- Backs up a switch box's 1.5 mm steel cover where the handle turns, and gives a padlock something to lock the handle to.
- Datum: the handle's axis; x across, y along the box, in mm.
- Handle: 10 mm bush at (0, 0). Two 8 mm spacers circle it at 15 mm radius, through 60°, half to each side of the x axis. A driver turns against this part's underside.
- Two 6 mm stop studs: (-30.3, -17.5) and (-3.1, -34.9).
- Cover catch, underneath: 10 mm pivot (-74, 8), 4 mm stop pin (-58.2, 5.8), spring pin with 3 mm spigot (-41.7, 35).
- At OFF the handle points 30° from y toward +x. Its arm rises at 52°. An 8 mm shackle through the arm must pass 47.4 mm along the handle, 15 mm across, 12.2 mm above the cover. The cover's slot is centred 37 mm along and 15 mm across; it is 16.6 mm wide and 5.5 mm long.
- Load: 250 N pull plus 614 N from a stop, up to 864 N on the bush.
- Dry rooms; 1,500 a year.

Handle, stops and catch all load a thin cover in one area, so a single plate under it carries them. It is 2 mm S355, laser-cut so that every hole keeps its place, bent once for the padlock eye, then welded to the cover and powder-coated with it.

- **Bush hole:** 10.3 mm. Cover and plate together give 3.5 mm of bearing: 864 N over 35 mm² is 25 MPa. The cover alone would see 58 MPa.
- **Spacer slots:** two arcs 9.5 mm wide, so the 8 mm spacers never touch and the studs alone end the throw.
- **Outline:** 119 x 87 mm overall without the hasp, to take in the studs, the catch's pivot and its spring pin.
- **Hasp:** a 16 mm strip rises through the cover at 52°, parallel to the handle's arm. An eye squarely opposite the arm's hole would point the shackle down at the cover, which it would strike 14 mm past the hasp, and no rigid padlock could be closed. So the eye stands 6 mm further up the strip, 51.1 mm along and 16.9 mm above the cover. An 8 mm shackle then lies 9° from level, with over 70 mm free past the hasp. It passes 29° off square, which takes a hole of 10.2 mm in the 2 mm strip and 10.75 mm in the 3 mm arm. The eye is therefore 11 mm, which leaves only 2.5 mm of steel at each side, and the handle's designer is asked to open the arm's hole from 10 to 11 mm. The eye lies 3.7 mm further along and 4.7 mm higher than the brief's point for the shackle, so the lead engineer is asked to move that point.
- **Cut corner:** the plate's edge runs parallel to the hasp's bend, which leaves the strip free for bending.

The model, in CadQuery:

```python
"""Bearing plate. The handle's axis stands at x = 0, y = PIVOT_Y; z = 0 is the plate's underside."""

from math import cos, radians, sin, tan
import cadquery as cq

BOX_W, BOX_L, BOX_H = 180, 305, 168
SHEET, MID, THICK = 1.5, 2, 3
PLAY = 0.3
FLOOR = 60  # the box's underside, in the switch's own heights, not the plate's
TOP = FLOOR + BOX_H
PIVOT_Y, THROW = 212, 60
HANDLE_FOOT = 27
HANDLE_SLOPE = 52
LOCK_HOLES = [(0, 15, 19), (180, 15, 19), (180, -15, 14), (180, -15, 31)]  # arm, across it, up it
HASP_W, HASP_OFF, HASP_ROOT, EYE_D = 16, 11, 30, 11
EYE_RISE = 6  # the eye stands further up than the arm's hole, so that a shackle clears the cover
TIE_R, SPACER_D = 15, 8
HANDLE_Z, DRIVER_Z = TOP + 2.5, TOP - SHEET - MID
SPACER_H = HANDLE_Z - DRIVER_Z
STUD_D, STOP_R, STOP_ANGLES = 6, 35, (210, 265)
STUDS = [(STOP_R * cos(radians(a)), PIVOT_Y + STOP_R * sin(radians(a))) for a in STOP_ANGLES]
POST_D = 10
POST_HOLE = POST_D + PLAY
TAIL_STOP = 16
TAIL_EYE = (27, -3)
PIN_D = 4
PIN_NECK = 2.8
SPIGOT_D = 3
RETURN_SPRING = dict(wire=0.7, outer=6, active_coils=20, free_length=24, fitted_length=34, ends="hooks")
LOOP_PAST = (PIN_NECK + RETURN_SPRING["wire"]) / 2
RELEASE = (-74, 220)
CATCH_SWING = 16
CATCH_PULL = 170


def polar(r, angle):
    return r * cos(radians(angle)), r * sin(radians(angle))


def tail_pins(place, stop_angle, pull):
    """Where the stop pin and the spring's anchor stand."""
    x, y = polar(TAIL_STOP, stop_angle)
    dx, dy = polar(RETURN_SPRING["fitted_length"] - 2 * LOOP_PAST, pull - 90)
    return (place[0] + x, place[1] + y), (place[0] + TAIL_EYE[0] + dx, place[1] + TAIL_EYE[1] + dy)


def curved_slot(body, r, width, middle, sweep):
    """Cut a round-ended slot along an arc about the pivot."""
    a0, a1 = middle - sweep / 2, middle + sweep / 2
    inner, outer = r - width / 2, r + width / 2
    (x0, y0), (x1, y1) = polar(r, a0), polar(r, a1)
    (dx0, dy0), (dx1, dy1) = polar(width / 2, a0 - 90), polar(width / 2, a1 + 90)
    slot = (
        cq.Workplane("XY", origin=(0, PIVOT_Y, 0))
        .moveTo(*polar(outer, a0))
        .threePointArc(polar(outer, middle), polar(outer, a1))
        .threePointArc((x1 + dx1, y1 + dy1), polar(inner, a1))
        .threePointArc(polar(inner, middle), polar(inner, a0))
        .threePointArc((x0 + dx0, y0 + dy0), polar(outer, a0))
        .close()
        .extrude(MID)
    )
    return body.cut(slot)


# Hasp, in the frame of the handle
_, across, up = LOCK_HOLES[0]
c, s = polar(1, HANDLE_SLOPE)
eye_y = HANDLE_FOOT + (up + EYE_RISE) * c + HASP_OFF * s
eye_z = SPACER_H + THICK / 2 + (up + EYE_RISE) * s - HASP_OFF * c
y, z = eye_y + HASP_W / 2 * c, eye_z + HASP_W / 2 * s
bend_y = y - (z - MID / 2) / tan(radians(HANDLE_SLOPE))
miter = MID / 2 * tan(radians(HANDLE_SLOPE / 2))
hasp = (
    cq.Workplane("YZ", origin=(across, 0, 0))
    .polyline([
        (HASP_ROOT - 4, 0),
        (bend_y + miter, 0),
        (y + MID / 2 * s, z - MID / 2 * c),
        (y - MID / 2 * s, z + MID / 2 * c),
        (bend_y - miter, MID),
        (HASP_ROOT - 4, MID),
    ])
    .close()
    .extrude(HASP_W / 2, both=True)
)
hasp = hasp.edges(cq.selectors.NearestToPointSelector((across, bend_y - miter, MID))).fillet(MID)
hasp = hasp.edges(cq.selectors.NearestToPointSelector((across, bend_y + miter, 0))).fillet(2 * MID)
hasp = hasp.edges(cq.selectors.ParallelDirSelector(cq.Vector(0, -s, c))).fillet(5)
eye = (
    cq.Workplane(cq.Plane(origin=(across, eye_y, eye_z), xDir=(1, 0, 0), normal=(0, -s, c)))
    .circle(EYE_D / 2)
    .extrude(MID, both=True)
)
hasp = hasp.cut(eye).rotate((0, 0, 0), (0, 0, 1), -THROW / 2).translate((0, PIVOT_Y, 0))

# Plate, cut back along the root of the hasp
x0, y0, x1, y1 = RELEASE[0] - 10, PIVOT_Y - 45, 35, PIVOT_Y + 42
plate = (
    cq.Workplane("XY")
    .center((x0 + x1) / 2, (y0 + y1) / 2)
    .rect(x1 - x0, y1 - y0)
    .extrude(MID)
    .edges("|Z")
    .fillet(4)
)
root = [
    (x, PIVOT_Y + (HASP_ROOT - x * sin(radians(THROW / 2))) / cos(radians(THROW / 2)))
    for x in (0, BOX_W / 2)
]
plate = plate.cut(
    cq.Workplane("XY").polyline(root + [(BOX_W / 2, BOX_L), (0, BOX_L)]).close().extrude(MID)
)

# Two pivots, two stop studs, the catch's stop pin and its spring's anchor
stop, anchor = tail_pins(RELEASE, -CATCH_SWING / 2, CATCH_PULL)
for d, places in (
    (POST_HOLE, [(0, PIVOT_Y), RELEASE]),
    (STUD_D + 0.1, STUDS),
    (PIN_D, [stop]),
    (SPIGOT_D + 0.1, [anchor]),
):
    plate = plate.cut(cq.Workplane("XY").pushPoints(places).circle(d / 2).extrude(MID))

# Two curved slots
for middle in (0, 180):
    plate = curved_slot(plate, TIE_R, SPACER_D + 1.5, middle, THROW)

result = plate.union(hasp)
```
